- Keeps a robot's battery from shifting sideways in its steel tub; one acts on each side.
- The battery weighs 6.2 kg and is lowered in from above. Its edges are rounded by 4 mm.
- Its side face is 110 mm long and 188 mm high, from 64.5 to 252.5 mm above the floor.
- The tub's flat wall stands 18.5 mm from that face. Both surfaces vary by a millimetre or so.
- Cables run along the wall from 190 mm above the floor upward.
- Sideways shock: 3 g, or about 180 N on one side.
- The battery is changed by hand, so nothing may come loose with it.
- 600 a year.

A rigid spacer would either rattle or jam as wall and battery vary. Foam takes up the difference. The pad is 25 mm thick and is squeezed to 18.5 mm, or 26%, so it still presses when the gap grows by a few millimetres. That squeeze of 6.5 mm exceeds the battery's 4 mm edge radius, so lowering the battery past the pad is to be tested.

It measures 60 x 40 mm. A shock of 180 N on 2400 mm² is 75 kPa; the foam's grade must be tested at that pressure. Centred 150 mm above the floor, near the battery's mid-height, it stays 20 mm below the cables.

The foam is self-adhesive and sticks to the wall, so it stays behind when the battery is lifted out. It is laser cut from sheet, with 3 mm corner radii so that no sharp corner starts to peel.

CAD program (CadQuery, mm):

```python
"""Side pad, drawn flat and not squeezed. The origin is the middle of the face that sticks to the wall: x runs level along the wall, y upright, and z toward the battery."""

import cadquery as cq

SIDE_PAD_T = 25

result = cq.Workplane("XY").rect(60, 40).extrude(SIDE_PAD_T).edges("|Z").fillet(3)
```
